In a turbomolecular pump, fixed blade rows between the rotor's rows pass gas downward and hinder its return. This part is half of the uppermost fixed row; an identical half faces it. Heights are from the spacer ring it rests on.

- The rotor is one piece and already in place, so each half slides in from the side.
- Spacer below: seat from 324 to 330.9 mm diameter. Spacer above: 324 mm bore, with a 331 mm recess around the row's edge; its height will be made to suit.
- Rotor: hub 104 mm across, rows ending at −1.5 mm and starting again at 13.5 mm. It turns anticlockwise from above with the blades' upper edges leading, and can drop 0.2 mm.
- Inrushing air may put 180 mbar across the row; it must not touch the rotor.
- High vacuum, some corrosive gas.
- Make 600 a year.

Inrushing air decides how this row is made. At 180 mbar a half carries 18,000 Pa × 0.0366 m² = 660 N, and only its outer rim is held. The blades span 88 mm, so they are milled from solid aluminium 6061-T6 together with a rim and an inner band, both the full 12 mm high. Its clearance then, and the bare metal's life in corrosive gas, are still to be tested.

Each half has 17 blades, 1.5 mm thick at 34°, leaning against the rotor's. The inner band reaches out to a radius of 74 mm. There the space between blades is 2π × 74 / 34 × sin 34° − 1.5 = 6.1 mm, which just admits a 6 mm ball mill.

The 108 mm bore clears the hub by 2 mm, and the 12 mm height leaves 1.5 mm to the rotor rows above and below. The rim is 330.6 mm across, 0.2 mm a side inside the spacer's recess. The halves stand 0.4 mm apart, so they cannot jam against each other.

The model, in FreeCAD:

```python
"""Stator half 1."""

import FreeCAD as App
import Part
from FreeCAD import Vector
from math import radians, sin, tan

BLADE_LAND = 0.4
ROTOR_ROOT = 52
HEIGHT, ANGLE, BLADES, THICK, ROOT = 12, 34, 34, 1.5, 74  # angle and thickness at the root
STATOR_D, HUB_GAP, SPLIT = 330.6, 2, 0.2  # rim; gap to the rotor's hub; half the gap between halves
SPACER_BORE = 324


def ring(bore, d, height):
    return Part.makeCylinder(d / 2, height).cut(Part.makeCylinder(bore / 2, height))


def blade_section(height, angle, thick):
    """Across a blade that stands on z = 0 and leans as the rotor's do, its upper edge toward +y; both edges have a land."""
    run, wide = height / tan(radians(angle)) / 2, thick / sin(radians(angle)) / 2
    edge = run + wide - BLADE_LAND / tan(radians(angle))
    return [(-edge, BLADE_LAND), (-edge, 0), (wide - run, 0), (edge, height - BLADE_LAND), (edge, height), (run - wide, height)]


def milled_half():
    """Blades that lean against the rotor's, between an inner band and a rim of the row's full height."""
    # The 3 mm fillets that the ball mill leaves at the band and the rim are not drawn
    points = [Vector(ROOT - 2, -y, z) for y, z in blade_section(HEIGHT, ANGLE, THICK)]
    profile = Part.Face(Part.makePolygon(points + points[:1]))
    one = profile.extrude(Vector(SPACER_BORE / 2 - ROOT + 3, 0, 0))
    blades = [one.rotated(Vector(0, 0, 0), Vector(0, 0, 1), (n + 0.5) * 360 / BLADES) for n in range(BLADES // 2)]

    band = ring(2 * (ROTOR_ROOT + HUB_GAP), 2 * ROOT, HEIGHT)
    rim = ring(SPACER_BORE, STATOR_D, HEIGHT)
    stator = band.multiFuse([rim] + blades)
    half = Part.makeBox(2 * STATOR_D, STATOR_D, 2 * HEIGHT, Vector(-STATOR_D, SPLIT, -HEIGHT / 2))
    return stator.common(half).removeSplitter()


result = milled_half()
Part.show(result)
```
